Three shaft ends in each robot need a washer that keeps a keyed hub from sliding off: 1,800 a year.

Two of the shafts are Ø14. The hub there stands 0.5 mm proud of the shaft's end, at the bottom of a round recess of Ø24, and its keyway reaches out to a radius of 9.3 mm. The third shaft is Ø10, and carries a toothed pinion with a flat end of Ø28, also 0.5 mm proud.

Each shaft has an M5 thread, at least 10 mm deep, and takes an M5 × 12 cap screw with a head of Ø8.5. The screw clamps with about 5 kN. The two larger shafts turn at up to about 5,000 rpm, in grease. One size should serve all.

A stock wide M5 washer is Ø15, and would rest on half a millimetre of hub round the Ø14 shaft. So this one is made: Ø22, 3 mm thick, with a 5.5 mm hole.

Ø22 leaves 1 mm all round in the recess and covers the keyway. On the larger shaft it bears on the ring between Ø14 and Ø22, 226 mm², with 22 MPa. At 3 mm thick, the shear round the screw's head is 5,000 / (π × 8.5 × 3) = 62 MPa. The M5 × 12 screw still finds 8.5 mm of thread.

It is turned and parted from free-cutting steel bar, one short cycle with both faces square to the hole. At 1,800 a year a stamping tool would save little.

The model, in build123d:

```python
"""End washer."""

from build123d import *

CLEAR = {3: 3.4, 4: 4.5, 5: 5.5, 6: 6.6}
WASHER_D = 22
WASHER_T = 3


def annulus(inner, outer, z0, z1, centre=(0, 0), mode=Mode.SUBTRACT):
    with BuildSketch(Plane.XY.offset(min(z0, z1))) as ring:
        with Locations(centre):
            Circle(outer / 2)
            Circle(inner / 2, mode=Mode.SUBTRACT)
    extrude(ring.sketch, abs(z1 - z0), mode=mode)


def tube(outer, inner, length):
    with BuildPart() as piece:
        annulus(inner, outer, 0, length, mode=Mode.ADD)
    return piece.part


END_WASHER = (WASHER_D, CLEAR[5], WASHER_T)

result = tube(*END_WASHER)
```
